Inside a robot's base, a band of cables hangs as a U from a fixed point and follows the lift. This post is the fixed point, and also carries a plate with a circuit board. 100 a year.

Datum: the middle of the foot, on the base plate.
- Foot: two M5 screws come up through the base plate, 24 mm apart, and stand out 9 mm.
- Rear: a cable clamp, 48 wide and 16 high, is centred 212 mm up, with two M3 screws 41 mm apart that reach 7 mm into the post. The cables come over the post's top edge into the clamp, where they fill the middle 30 mm of the width. From there they hang down along the rear face, and nothing may chafe them.
- Front: the board plate is held on spacers by two M4 screws, 20 mm to one side, 145 and 200 mm up. They reach 10 mm past the spacers.
- Load: the cables and the board, under 10 N in all. The air is clean and dry.

With under 10 N to carry, the interfaces set the size. A 48 mm strip, sawn from 10 mm aluminium plate, does the job: it is cut to 222 mm, then drilled and tapped in a jig, with no milling.

The width equals the clamp's, so the whole band is backed. The height leaves 2 mm above the clamp. The cables bend over the top rear edge, which would chafe them if it were left sharp from the saw. So it is filed to a radius of 1 mm, which ends 1 mm above the clamp. At 10 mm thick, the M4 screws end nominally flush with the rear face. One may be 0.4 mm over length, but they lie 3 mm to the side of the cables, so no screw end touches the hanging cables. The M3 and M4 holes are tapped right through, which needs no nuts behind the cables.

Two M5 threads, 11 mm deep, in the foot take the 9 mm of screw that the base plate offers. They lie in the middle of the strip's thickness.

CAD program (CadQuery, mm):

```python
"""Loop post. Backs the standing leg of the cable loop, and carries the board plate.."""

import cadquery as cq


def grid(dx, dy, x=0.0, y=0.0):
    """The corners of a rectangle; two points if one side is 0."""
    return list(dict.fromkeys((x + i * dx / 2, y + j * dy / 2) for i in (-1, 1) for j in (-1, 1)))


PITCH = {2.5: 0.45, 3: 0.5, 4: 0.7, 5: 0.8, 6: 1.0, 8: 1.25}  # ISO metric coarse
BODY_FRONT = -140
BASE_T = 20
SHEET = 1.5
BOX_X = -38
PANEL_T = 5
PLATE_SCREWS, PLATE_SPACER = [(-48, 165), (-48, 220)], 15  # hold the board plate to the loop post
LOOP_X = -106
CLAMP, CLAMP_SCREWS, LOOP_POST_T, LOOP_POST_H, LOOP_CLAMP_Z = (48, 18, 16), 41, 10, 222, 232
LOOP_FIXED_Y = BODY_FRONT + SHEET + PANEL_T + PLATE_SPACER + LOOP_POST_T


def tap(body, points, m, depth, under=3):
    """A blind thread, drilled so many pitches deeper."""
    core = round(m - PITCH[m] + 0.01, 1) if m > 2.5 else 2.05
    return (
        body.pushPoints(points).hole(m, depth)
        .pushPoints(points).hole(core, depth + under * PITCH[m])
    )


LOOP_POST_Y = LOOP_FIXED_Y - LOOP_POST_T / 2
LOOP_POST_BOLTS = grid(24, 0, LOOP_X, LOOP_POST_Y)

part = (
    cq.Workplane("XY")
    .box(CLAMP[0], LOOP_POST_T, LOOP_POST_H, centered=(True, True, False))
    .edges("|X and >Y and >Z").fillet(1)  # the cables bend over the top rear edge
)
part = (
    part.faces("<Y").workplane(origin=(0, 0, 0))
    .pushPoints(grid(CLAMP_SCREWS, 0, y=LOOP_CLAMP_Z - BASE_T)).hole(3)
    .pushPoints([(BOX_X + x - LOOP_X, z - BASE_T) for x, z in PLATE_SCREWS]).hole(4)
)
part = tap(
    part.faces("<Z").workplane(origin=(0, 0, 0)),
    [(x - LOOP_X, 0) for x, _ in LOOP_POST_BOLTS], 5, 11,
)

result = part
```
